The on/off button of a pool robot must work a small switch inside a sealed box and keep the water out. Datum: the top face of the circuit board, on the switch's axis.

- Switch: top at 5 mm, short stroke
- Box lid: round hole of 22.5 mm; a collar round it ends 2 mm above the board, 28.4 mm across outside
- The lid's outer face is at 7 mm, the cover panel's at 14 mm; the panel's hole is 23.4 mm
- The crown should stand about 2 mm proud of the panel
- Water to 2.7 m deep must not press the switch; a finger must, with roughly 12 N
- Sun and chlorine
- 50,000 a year

A plunger would need a sliding seal. A closed rubber cap has nothing that slides, so I press it in silicone, which stays flexible in sun and chlorine.

The foot is a bead 2.4 mm high. Board and collar leave 2 mm, so the bead is squeezed by 0.4 mm, a sixth, when the board is screwed in. No ring or glue is needed. The 23 mm body also fits the 22.5 mm hole tightly.

The crown ends 16.3 mm above the board, 2.3 mm proud of the panel. It is about 3 mm thick on a side wall of about 2 mm, so it sinks rather than folds.

A central stem stops 2 mm above the switch. At 2.7 m the water pushes the crown in by an estimated 0.9 mm, still to be tested. That leaves about 1.1 mm for tolerances and for a box that cools and draws the crown in further.

The model, in FreeCAD:

```python
"""Button. Along z from the display board, which presses its bead against the lid; the stem stands over the switch."""

import math

import FreeCAD as App
import Part
from FreeCAD import Vector

CROWN_Z = 170
BUTTON_D = 23
DISPLAY_Z = 156


def shape(points):
    """A flat outline with rounded corners; a third number gives a corner its own radius."""
    corners = [Vector(p[0], 0, p[1]) for p in points]
    bends = []
    for i, (x, z, *own) in enumerate(points):
        corner = corners[i]
        if not own:
            bends.append([corner])
            continue
        radius = own[0]
        back = (corners[i - 1] - corner).normalize()
        ahead = (corners[(i + 1) % len(corners)] - corner).normalize()
        half = back.getAngle(ahead) / 2
        reach = radius / math.tan(half)
        middle = corner + (back + ahead).normalize() * (radius / math.sin(half) - radius)
        bends.append([corner + back * reach, middle, corner + ahead * reach])
    edges = []
    for bend, following in zip(bends, bends[1:] + bends[:1]):
        if len(bend) == 3:
            edges.append(Part.Arc(*bend).toShape())
        edges.append(Part.makeLine(bend[-1], following[0]))
    return Part.Face(Part.Wire(edges))


SWITCH_H = 5
STEM_GAP = 2

r, top = BUTTON_D / 2, CROWN_Z + 2 - DISPLAY_Z
profile = shape([(0, top + 0.3), (6, top + 0.2), (r, top - 0.4, 1), (r, 2.4), (r + 2.2, 2.4, 0.5), (r + 2.2, 0), (r - 2, 0), (r - 2.2, top - 3.2, 1),
                 (2.6, top - 3, 1), (2.2, SWITCH_H + STEM_GAP), (0, SWITCH_H + STEM_GAP)])
button = profile.revolve(Vector(0, 0, 0), Vector(0, 0, 1), 360)

result = button
Part.show(result)
```
